Here is a small one: the pin by which a hoist trolley tows a cable carrier.

It stands square on an 8 mm steel arm that has an M8 thread right through; the arm's outer face is the datum. The carrier's tongue, 4 mm thick, is centred 32 mm out. Its upright slot is 16.4 mm wide, so the carrier can ride up and down while it is towed. The tongue may wander up to 20 mm sideways and must not come off.

The pull is slight in daily use, but 1 kN if a cable snags. The pin must be replaceable from the outer end with one key, as the slot wears it. It works in damp air. We need 12 a year.

To be changed from its outer end with one key, the pin is a plain sleeve that a long M8 screw clamps to the arm. It needs no thread of its own, only a 9 mm hole right through.

Its diameter of 16 mm leaves 0.4 mm play in the slot. A length of 62 mm puts its end 28 mm beyond the tongue, more than the 20 mm it may wander. An M8 × 70 screw then fills the arm's 8 mm of thread exactly.

A snag is worst with the tongue 20 mm further out. It then bends the sleeve's foot with 1 kN × 52 mm = 52 N m, or 144 MPa in the ring section. The screw, tightened to 15 kN, presses the 137 mm² ring with only 109 MPa, so the joint gapes at one edge. The pin still holds: the pressure's centre shifts by 52 N m / 15 kN = 3.5 mm, well within the foot's radius of 7.5 mm, and bright free-cutting bar, which yields near 400 MPa, stands the pressure. The chamfers leave the foot a face 15 mm outside and 10 mm inside, so its pressed edge bears 15 kN / 98 mm² + 52 N m / 266 mm³ = 153 + 196 = 349 MPa, and slightly more because the other edge gapes. The arm's mild steel may dent there, which slackens the screw. After a snag, check that the screw is still tight.

Free-cutting steel turns and drills quickly from 16 mm bright bar, whose surface serves as it is. Zinc protects it.

CAD program (CadQuery, mm):

```python
"""Tow pin."""

import cadquery as cq

CLEAR = {3: 3.4, 4: 4.5, 5: 5.5, 6: 6.6, 8: 9, 10: 11, 12: 13.5, 16: 17.5}

d, length = 16, 62
bore = CLEAR[8]
chamfer = 0.5

piece = (
    cq.Workplane("XY")
    .circle(d / 2)
    .circle(bore / 2)
    .extrude(length)
    .faces("<Z or >Z")
    .edges()
    .chamfer(chamfer)
)

result = piece
```
